This is the second tube of a seven-part telescopic mast that works under water. It slides on a 180 mm tube whose three keys stand 4 mm high, and it runs inside a tube of 218 mm bore. It carries three 4 mm keys of its own, at 0, 120 and 240 degrees. Inside it, two guide rings 70 mm high must be fixed with their middles 35 and 560 mm below its top. When the mast is closed, the tops of all stages are level. The next tube's lower ring ends 595 mm below that tube's top, and must travel 1,505 mm before it meets stops 30 mm high at this tube's foot. The mast may bend with 2 kN m here, and 7.5 m of it can hang below, so stiffness counts. Two tubes are needed a year.

The length follows from the stroke: 595 + 1,505 + 30 = 2,130 mm.

Between the inner tube's keys, at 94 mm radius, and the outer tube's bore, at 109 mm, there are 15 mm. Clearances of 3 mm inside and outside and this tube's own 4 mm keys leave 5 mm for the wall. So the tube is 204 × 5 mm, sawn from 304.

I use all of that wall for stiffness, since any tilt here grows over the mast below. It is 1.6 times as stiff as a 3 mm wall. Strength is no issue: 2 kN m gives about 14 MPa, even with the weld holes open.

Twelve 14 mm holes, six for each guide ring, take plug welds. They lie at 60, 180 and 300 degrees, midway between the keys. Nothing slides on the tube's faces, so they stay as drawn.

The model, in FreeCAD:

```python
"""Stage tube A. It stands on its foot at z = 0, and its top is at z = 2130."""

import math
import FreeCAD as App
import Part
from FreeCAD import Vector

WINCH_Z = 3240
WINCH_FLOOR_T = 20
MAST_TUBES = (180, 204, 224, 244, 264, 284, 304)
MAST_WALLS = (10, 5, 3, 3, 3, 3, 3)
HOIST_TRAVEL, OVERTRAVEL = 9000, 15  # the stops lie so far beyond each end of the working stroke
STAGE_TRAVEL = (HOIST_TRAVEL + 2 * OVERTRAVEL) / (len(MAST_TUBES) - 1)
MAST_HEAD_T = 20
MAST_HEAD_Z = WINCH_Z - WINCH_FLOOR_T - MAST_HEAD_T
BUFFER_T = 5
COLUMN_Z = 1000
MAST_FOOT_H = 50
MAST_TOP, STAGE_Z = MAST_HEAD_Z - BUFFER_T - OVERTRAVEL, COLUMN_Z + MAST_FOOT_H
MAST_STOP_H, MAST_STOP_ANGLES = 30, (60, 180, 300)
COLLAR_H = 70
COLLAR_WELD = 14
COLLAR_WELD_PITCH = 36


def radial(radius, z, angles):
    normals = [Vector(math.cos(math.radians(a)), math.sin(math.radians(a)), 0) for a in angles]
    return [(normal * radius + Vector(0, 0, z), normal) for normal in normals]


def bores(d, depth, places):
    # each bore starts a little outside the surface, to cut it cleanly
    return [Part.makeCylinder(d / 2, 1.5 * depth, point - normal * depth, normal) for point, normal in places]


STAGE_L = MAST_TOP - STAGE_Z
COLLAR_DEPTHS = (STAGE_L - MAST_STOP_H - STAGE_TRAVEL - COLLAR_H / 2, COLLAR_H / 2)  # the middles of the two collars, under a tube's top


def collar_welds(d, middle):
    """Plug welds of a guide ring, midway between the keys so that they don't draw the ring out of round where it guides; they are dressed flush."""
    return [place for side in (-1, 1) for place in radial(d / 2, middle + side * COLLAR_WELD_PITCH / 2, MAST_STOP_ANGLES)]


k = 1

d, wall = MAST_TUBES[k], MAST_WALLS[k]
length = STAGE_L
tube = Part.makeCylinder(d / 2, length).cut(Part.makeCylinder(d / 2 - wall, length))
welds = [place for depth in COLLAR_DEPTHS for place in collar_welds(d, length - depth)]

result = tube.cut(bores(COLLAR_WELD, 2 * wall, welds))
Part.show(result)
```
